The robot's rear end panel, 60 a year, closes the end below the deck and holds the fittings. Datum, seen from outside: middle x 0, rightward; face y 0, inward; floor z 0.

- End frame: M4 at x ±201, z 65 and 137; bumper's M4 at x ±60, ±180, z 37.5; the 15 mm hole that its lead's plug passes through at x 214.
- Side covers: inner faces x ±230; M4 tabs at x ±216, y 24, top z 150; behind y 42 their switch strips leave ±227.
- Deck: sinks to z 182, its apron to y 66; a 6 mm switch strip tops the panel.
- Scanner: from outside, axis y 24, foot z 89; body 80 wide to z 139, neck 52.5 at z 152; bracket studs x ±15, z 70.
- 22 mm fittings, x/z: 62/109, -60/109, -140/102; 16 mm: -90/109.
- Charging contacts: 62 x 26 at 125/100, studs ±40.
- Lamps: 80 high, 12 wide, x ±221, z 101.

The face, a shelf on the covers' tabs and an upstand behind it are one sheet of 2 mm DC01 with two bends, so no seams face the user. It is laser-cut, edges brushed, folded and powder-coated. 

The panel is 459 mm wide, 0.5 clear of each side cover. The upstand is narrowed to 446, so the panel lifts out between the covers' strips. It rises to z 173; with the 6 mm strip on it that is 179, 3 under the sunken deck. Its back is at y 64, 2 short of the apron.

The scanner slides in from outside with its neck through the shelf. An 82 mm notch therefore opens the face from z 88 up and runs 24 mm into the shelf, where it meets a 56 mm round for the neck, 1.75 clear.

Switch holes are 22.3 and 16.2 mm for standard fittings. The studs are pressed in, so they need no screw heads on the face.

The model, in build123d:

```python
"""Rear panel. Its scanner slides in through a notch in face and shelf; the nose stays behind the crushed bumper."""

from build123d import *

SIDES = (-1, 1)
CLEAR = {3: 3.4, 4: 4.5, 5: 5.5, 6: 6.6, 8: 9}
HALF_W = 236
SKIN, BEND_R = 2, 2
BASE_Z, BASE_T = 20, 4
WALL_X = HALF_W - BASE_T
BACK_WALL_HALF = 223  # the panel lifts out between the side covers' pinch strips
PANEL_HALF = WALL_X - SKIN - 0.5
SHELF_Z = 152
REAR_SHELF = 62
PANEL_SCREWS = [(s * 201, z) for s in SIDES for z in (65, 137)]
SHELF_SCREW = (216, 24)
LAMP_X = 221
LAMP_Z = 101
LAMP_SLOT = (80, 12)
STOP_AT = (48, 109)
FRONT_SCANNER = (12, 54, 99)
REAR_SCANNER = (0, 24, 89)  # clear of battery and apron, and under the lowered lid's lip
SCANNER_BODY = 80
SCANNER_H = 86
SCANNER_PLAY = 1
BRACKET_STUDS = [(-15, -19), (15, -19)]
FRONT_SCANNER_STUDS, REAR_SCANNER_STUDS = ([(x + u, z + v) for u, v in BRACKET_STUDS] for x, _, z in (FRONT_SCANNER, REAR_SCANNER))
ISOLATOR_AT, RELEASE_AT, INLET_AT = (-140, 102), (-90, 109), (-60, 109)  # the isolator is on the side away from the chain
REAR_STOP_AT, REAR_NECK_HOLE = (62, STOP_AT[1]), 56
CHARGE_AT = (125, 100)
CHARGE_WINDOW = (62, 26)
CHARGE_STUD_X = 40
BUMPER_Z = 37.5
BUMPER_SCREWS = (-180, -60, 60, 180)
EDGE_LEAD_X = 214
PLUG_HOLE = 15
DECK_TOP = 240
DECK_UNDER = DECK_TOP - SKIN
THROW = 25  # of the cranks: half the stroke
PLATE_T = 6
PINCH_HEAD = (5, 6)
PINCH_GAP = 3
COVER_END_TOP = DECK_UNDER - 2 * THROW - PINCH_GAP - PINCH_HEAD[1]
BACK_WALL_TOP = COVER_END_TOP - PLATE_T
LOW = (Align.CENTER, Align.CENTER, Align.MIN)
FACE = Plane.XZ  # an end panel's outside; its normal points out
FRAME_TAPS = PANEL_SCREWS + [(x, BUMPER_Z) for x in BUMPER_SCREWS]


def outline(points):
    """A polygon; a third number rounds that corner."""
    with BuildSketch() as sketch:
        Polygon(*[p[:2] for p in points], align=None)
        for x, y, radius in (p for p in points if len(p) == 3):
            fillet(sketch.vertices().sort_by_distance((x, y, 0))[0], radius)
    face = sketch.sketch.face()
    return face if face.normal_at().Z > 0 else -face


def folded(points, t=SKIN, r=BEND_R):
    """The section of sheet folded square along points; its thickness lies to their left."""
    ways = [(Vector(b) - Vector(a)).normalized() for a, b in zip(points, points[1:])]
    near, far = [], []
    for k, p in enumerate(points):
        a, b = ways[max(k - 1, 0)], ways[min(k, len(ways) - 1)]
        turn = round(a.cross(b).Z)
        across = (a + b) if turn else a
        q = (p[0] - across.Y * t, p[1] + across.X * t)
        near.append((*p, r + t * (turn > 0)) if turn else p)
        far.append((*q, r + t * (turn < 0)) if turn else q)
    return outline(near + far[::-1])


def holes(points, d, depth, plane=Plane.XY):
    """Holes from the plane, along its normal."""
    with Locations([plane * Pos(*p) for p in points]):
        Cylinder(d / 2, depth, align=LOW, mode=Mode.SUBTRACT)


def block(size, at=(0, 0, 0), mode=Mode.ADD):
    with Locations(at):
        Box(*size, align=LOW, mode=mode)


def rounded(size, radius, at=(0, 0)):
    w, h = size[0] / 2, size[1] / 2
    return outline([(at[0] + a * w, at[1] + b * h, radius) for a, b in ((-1, -1), (1, -1), (1, 1), (-1, 1))])


def slot(length, width, at=(0, 0), angle=0):
    with BuildSketch() as sketch:
        with Locations(at):
            SlotOverall(length, width, rotation=angle)
    return sketch.sketch


INSIDE, UNDER_SHELF = FACE.offset(-SKIN), Plane.XY.offset(SHELF_Z - SKIN)
CHARGE_STUDS = [(CHARGE_AT[0] + s * CHARGE_STUD_X, CHARGE_AT[1]) for s in SIDES]
SHELF_SCREWS = [(s * SHELF_SCREW[0], SHELF_SCREW[1]) for s in SIDES]


def end_panel(shelf, stop, studs):
    """Face, shelf and back wall in one sheet, with what both ends have."""
    with BuildPart() as part:
        extrude(Plane.YZ * folded([(shelf, BACK_WALL_TOP), (shelf, SHELF_Z), (0, SHELF_Z), (0, BASE_Z)]), PANEL_HALF, both=True)
        holes(FRAME_TAPS, CLEAR[4], SKIN, INSIDE)
        holes([(EDGE_LEAD_X, BUMPER_Z)], PLUG_HOLE, SKIN, INSIDE)
        holes([stop], 22.3, SKIN, INSIDE)  # IEC 60947-5-1, 22 mm
        holes(studs, 4, SKIN, INSIDE)
        for s in SIDES:
            extrude(INSIDE * slot(*LAMP_SLOT, (s * LAMP_X, LAMP_Z), 90), SKIN, mode=Mode.SUBTRACT)
        holes(SHELF_SCREWS, CLEAR[4], SKIN, UNDER_SHELF)
        for s in SIDES:
            block((2 * (PANEL_HALF - BACK_WALL_HALF), 2 * (BEND_R + SKIN), BACK_WALL_TOP), (s * PANEL_HALF, shelf, 0), Mode.SUBTRACT)
    return part.part


x, y, z = REAR_SCANNER
with BuildPart() as part:
    add(end_panel(REAR_SHELF, REAR_STOP_AT, REAR_SCANNER_STUDS))
    extrude(Plane.XY.offset(z - SCANNER_PLAY) * rounded((SCANNER_BODY + 2 * SCANNER_PLAY, 2 * y), 3, (x, 0)), SCANNER_H, mode=Mode.SUBTRACT)
    holes([(x, y)], REAR_NECK_HOLE, SKIN, UNDER_SHELF)
    holes([ISOLATOR_AT, INLET_AT], 22.3, SKIN, INSIDE)
    holes([RELEASE_AT], 16.2, SKIN, INSIDE)
    extrude(INSIDE * slot(*CHARGE_WINDOW, CHARGE_AT), SKIN, mode=Mode.SUBTRACT)
    holes(CHARGE_STUDS, 4, SKIN, INSIDE)

result = part.part
```
